This short shaft takes torque from a transducer and turns the hub of a torque limiter, which also carries a belt pulley. Distances run forward from the rear face of its bearing.

- Bearing: double-row, 20 mm bore, from 0 to 20.6 mm. The inner ring needs a backing behind it.
- Hub: 20 mm bore from 20.6 to 77 mm, with a 6 x 6 x 18 mm key centred at 45 mm. An end washer with an M6 screw draws the hub against the bearing.
- Transducer: its face is 7 mm behind the datum. A 9.5 mm square reaches forward to 5 mm and must carry torque only.
- Retaining ring behind the bearing: 40 mm opening.
- Torque 33 N·m; belt pull 1,000 N at 58 mm.
- Two a year.

The belt pulls 37.4 mm ahead of the bearing's front face. On a 20 mm shaft that is 37 N·m over 785 mm³, or 48 MPa, and the torque adds 21 MPa in shear. Tempered 42CrMo4 takes this easily even when it reverses with every turn.

I turn the shaft with a 20 mm journal 76.5 mm long, ground to k5. It ends 0.5 mm short of the hub's washer face, so the screw clamps the hub and bearing ring and not the shaft's end. Behind the bearing is a collar of 31 x 6 mm. It backs the inner ring, passes the retainer's opening and stays 1 mm clear of the transducer.

The socket is broached 9.6 mm square, 0.1 mm loose, so no bending reaches the transducer if that is shifted until its square runs free in the socket before it is bolted down. At 13 mm deep it leaves 2 mm beyond the square's end. Its corners still have 3.2 mm of wall inside the journal. The front end is tapped M6, 16 mm deep.

The model, in OpenSCAD:

```openscad
/*
Limiter shaft. Its socket takes only torque from the transducer's square.

z runs to the rear from the shaft's front end; the bearing's rear face lies at z = 76.5.
Names that end in _Y are places along the machine, also counted to the rear; there that face lies at -10.
*/

$fn = 96;
eps = 0.01;

KEY_W = 6;
KEY_L = 18;
KEY_SEAT = 3.5;
LEAD_IN = 0.5;
JOURNAL = 20;
LIMITER_Y = -90;
RECESS = 3;
STAND_BLOCK_D = 60;
STAND_BLOCK_Y = 20;
CARRIER_T = 23;
SHOULDER_D = 31;
SHOULDER_L = 6;
SQUARE = 9.5;
SQUARE_PLAY = 0.1;
SOCKET_DEPTH = 13;
CARRIER_Y = STAND_BLOCK_Y - STAND_BLOCK_D / 2 - CARRIER_T;
LIMITER_SHAFT_Y = LIMITER_Y + RECESS + 0.5;
LIMITER_SHAFT_L = CARRIER_Y + CARRIER_T + SHOULDER_L - LIMITER_SHAFT_Y;
LIMITER_KEY_Y = -55;

// Revolves corners [diameter, z] about z.
module turned(profile) {
    rotate_extrude()
        polygon([for (p = profile) [p[0] / 2, p[1]]]);
}

// A hole up from z = 0.
module drill(d, depth) {
    translate([0, 0, -eps])
        cylinder(d = d, h = depth + eps);
}

// Blind thread, with the core hole four pitches deeper.
module tap(d, depth, pitch) {
    drill(d, depth);
    drill(d - pitch, depth + 4 * pitch);
}

module keyseat(d, z, length) {
    translate([d / 2 - KEY_SEAT, 0, z])
        rotate([90, 0, 90])
            linear_extrude(KEY_W)
                hull()
                    for (side = [-1, 1])
                        translate([0, side * (length - KEY_W) / 2])
                            circle(d = KEY_W);
}

shoulder = LIMITER_SHAFT_L - SHOULDER_L;

difference() {
    turned([
        [0, 0],
        [JOURNAL - 1, 0],
        [JOURNAL, LEAD_IN],
        [JOURNAL, shoulder],  // 20 k5
        [SHOULDER_D, shoulder],
        [SHOULDER_D, LIMITER_SHAFT_L],
        [0, LIMITER_SHAFT_L]
    ]);

    tap(6, 16, pitch = 1);

    translate([0, 0, LIMITER_SHAFT_L])
        mirror([0, 0, 1])
            drill(SQUARE, SOCKET_DEPTH + 4);

    translate([-(SQUARE + SQUARE_PLAY) / 2, -(SQUARE + SQUARE_PLAY) / 2, LIMITER_SHAFT_L - SOCKET_DEPTH])
        cube([SQUARE + SQUARE_PLAY, SQUARE + SQUARE_PLAY, SOCKET_DEPTH + eps]);

    keyseat(JOURNAL, LIMITER_KEY_Y - LIMITER_SHAFT_Y, KEY_L);
}
```
